Three times a year we need the back wall of a desktop robot's base, which also holds the power board and the main switch. Take the base's centre line and the table as datum, seen from the front. The wall covers the frame from 66 to 162 mm up and is 180 mm wide at most; M4 screws hold it 80 mm to each side at 75 mm up, and 55 mm to each side at 152 mm. The frame's uprights reach 20 mm forward from the wall's inner face, and supply plugs must slide in from the right, in front of them, pushing with up to 50 N. The board is 110 × 66 mm, centred 12 mm right and 104 mm up, with M3 holes at ±51 and ±29 mm. The snap-in switch, 22 × 28 mm, needs a 3 mm wall and is centred 57.5 mm left at 104 mm. The board gives off some heat.

The plugs' path sets the depth. Uprights stand 20 mm forward of the wall, so I carry the board on posts 24 mm long, which puts its sockets clear in front of them. The posts are 10 mm thick, narrowing to 8 mm for the last 3 mm under the board, and take M3 heat-set inserts. A plug's 50 N pushes along the wall: shared by four posts that is 12.5 × 24 = 300 N mm each, on 98 mm³, or 3 MPa. Printed posts are weakest between layers, so a 2.4 mm web, 14 mm high, also joins each pair in the direction of the push. The panel itself is 3 mm thick, as the switch's clips need, with a 22.2 × 28.2 mm opening. Nine slots 4 mm wide let the board's heat out. I print it in PETG with the outside on the bed, so the posts rise without supports.

CAD program (build123d, mm):

```python
"""Rear panel."""

import math
from build123d import *

X = Vector(1, 0, 0)
Y = Vector(0, 1, 0)
PLAY = 0.2
M4_CLEAR = 4.5
INSERT_D, INSERT_L, BOSS_D = 4, 4, 8  # heat-set insert M3 x 4
PROFILE = 20
BASE_W = 180
TOP_D = 160
POST_L = 120
FOOT_T = 2
SIDE_X = (BASE_W - PROFILE) / 2
LOW_Z = FOOT_T + PROFILE / 2
HIGH_Z = LOW_Z + PROFILE + POST_L
TOP_T, CLAMPED = 6, 3
BASE_TOP = HIGH_Z + PROFILE / 2 + TOP_T
REAR_Y, REAR_Z = (TOP_D / 2, TOP_D / 2 + CLAMPED), (66, BASE_TOP - TOP_T)  # the rear panel
REAR_SCREWS = [(x, REAR_Z[0] + 9) for x in (-SIDE_X, SIDE_X)] + [(x, HIGH_Z) for x in (-55, 55)]
POWER = Plane((12, 56, 104), X, -Y)
POWER_HOLES = [(x, y) for x in (-51, 51) for y in (-29, 29)]
SWITCH = Plane((-57.5, REAR_Y[1], 104), X, Y)
SWITCH_BODY = (22, 28, 19)
CUT = Mode.SUBTRACT
STANDING = (Align.CENTER, Align.CENTER, Align.MIN)
FACING = Plane((0, 0, 0), X, -Y)


def block(x, y, z, mode=Mode.ADD, on=Plane.XY):
    """A box between the limits along the three axes of a plane."""
    with Locations(on.location * Pos(*(sum(span) / 2 for span in (x, y, z)))):
        Box(*(abs(b - a) for a, b in (x, y, z)), mode=mode)


def rounds(spots, d, span, mode=Mode.ADD, on=Plane.XY):
    """Bosses or holes at spots of a plane, between two heights over it."""
    with Locations(*[on.location * Pos(u, v, min(span)) for u, v in spots]):
        Cylinder(d / 2, abs(span[1] - span[0]), align=STANDING, mode=mode)


def raised(sketch, span, mode, on):
    extrude(on.offset(min(span)) * sketch, amount=abs(span[1] - span[0]), dir=on.z_dir, mode=mode)


def slab(outline, span, mode=Mode.ADD, on=Plane.XY, radius=0):
    """An outline on a plane, extruded between two heights."""
    with BuildSketch(mode=Mode.PRIVATE) as sketch:
        Polygon(*outline, align=None)
        if radius:
            fillet(sketch.vertices(), radius)
    raised(sketch.sketch, span, mode, on)


def bar(spots, width, span, mode=Mode.ADD, on=Plane.XY):
    """A round-ended strip through spots of a plane."""
    with BuildSketch(mode=Mode.PRIVATE) as sketch:
        for a, b in zip(spots, spots[1:]):
            with Locations(((a[0] + b[0]) / 2, (a[1] + b[1]) / 2)):
                SlotCenterToCenter(math.dist(a, b), width, rotation=math.degrees(math.atan2(b[1] - a[1], b[0] - a[0])))
    raised(sketch.sketch, span, mode, on)


def both(half):
    """A whole outline from its right half."""
    return half + [(-u, v) for u, v in half[::-1]]


def around(size):
    return -size / 2, size / 2


def insert_holes(spots, face, way, on=Plane.XY, deep=INSERT_L + 1.5):
    rounds(spots, INSERT_D, (face, face + way * deep), CUT, on)


posts, plate = (POWER.origin.Y - REAR_Y[0], 0), (-REAR_Y[1], -REAR_Y[0])
with BuildPart() as panel:
    slab(both([(BASE_W / 2, REAR_Z[0]), (BASE_W / 2, REAR_Z[1])]), plate, on=FACING, radius=3)
    rounds(POWER_HOLES, 10, (posts[0], -3), on=POWER)
    rounds(POWER_HOLES, BOSS_D, posts, on=POWER)
    for pair in (POWER_HOLES[::2], POWER_HOLES[1::2]):
        bar(pair, 2.4, (posts[0], -10), on=POWER)  # webs take the push of the supply plugs
    insert_holes(POWER_HOLES, 0, -1, POWER)
    rounds(REAR_SCREWS, M4_CLEAR, plate, CUT, FACING)
    block(around(SWITCH_BODY[0] + PLAY), around(SWITCH_BODY[1] + PLAY), (-CLAMPED, 0), CUT, SWITCH)
    for x in range(-28, 53, 10):
        bar([(x, 88), (x, 120)], 4, plate, CUT, FACING)  # vents

result = panel.part
```
